- Stiffens the corner between a grapple's round frame disc and an outer cheek that hangs from it.
- Datum: the disc's underside, and the frame's middle plane.
- It spans from an inner plate's face, 118 mm from the middle plane, to the cheek's face at 275 mm, and ties both to the disc.
- It stands 185 mm from the turning axis. A doubler on the inner plate starts at 200 mm.
- A tapped M16 hole for a slewing ring screw opens in the disc's underside, 178 mm from the middle plane and, measured as the rib is, 178 mm from the turning axis. Its thread must stay free of weld.
- Jaw plates swing up to 99 mm below the disc.
- A jaw can push the cheek sideways with 11.5 kN, 198 mm below the disc; two ribs share this.
- 480 a year, for outdoor use.

The sideways push bends the cheek at its root with 11.5 kN × 0.198 m = 2.3 kN m, half of it for each rib. I count on the ribs alone and ignore the cheek's own seam. A section 20 mm thick and 45 mm high then sees 1.14e6/(20 × 45²/6) = 169 MPa, which suits S355.

The rib is a rectangle with one notch, 157 mm long to fill the gap between the two plates, so the laser cuts it with no further work. Its 20 mm thickness leaves 5 mm to the neighbouring doubler. At 55 mm high it keeps 44 mm from the swinging jaws.

A plain upper edge would cover 11 mm of the 16 mm screw hole in the disc, and its seam would run into the thread. So that edge has a notch 80 mm long and 10 mm deep, with rounded ends, which the laser cuts in the same pass. The hole lies 18.5 mm nearer the inner plate than the rib's middle, but the notch is central and long enough to clear it whichever way round the rib is fitted. An 8 mm seam carried round the notch's ends stays 5 mm from the thread. Under the notch the rib keeps the 45 mm of height that the moment needs. The 38.5 mm of seam at each end can carry the moment together: two 8 mm fillets, 5.6 mm thick at the throat, see 1.14e6 × 78.5/(2 × 5.6 × (157³ − 80³)/12) = 29 MPa.

The part in CadQuery (millimetres):

```python
"""Frame rib, drawn lying flat: X runs down from the disc's underside, Z through the thickness.
Y runs across the gap from its middle, which lies 196.5 from the frame's middle plane."""

import cadquery as cq

FRAME_CHEEK_Y = 275
LUG_Y = 88
LUG_T = 30
WEB_T = 20
RIB_H = 55
NOTCH_L, NOTCH_DEPTH = 80, 10  # keeps the seam out of a screw's thread, whichever way round the rib is fitted

length = RIB_H
width = FRAME_CHEEK_Y - LUG_Y - LUG_T
height = WEB_T

# half of this slot lies in the rib's upper edge
notch = cq.Workplane("XY").slot2D(NOTCH_L, 2 * NOTCH_DEPTH, 90).extrude(height)

result = (
    cq.Workplane("XY")
    .box(length, width, height, centered=(False, True, False))
    .cut(notch)
)
```
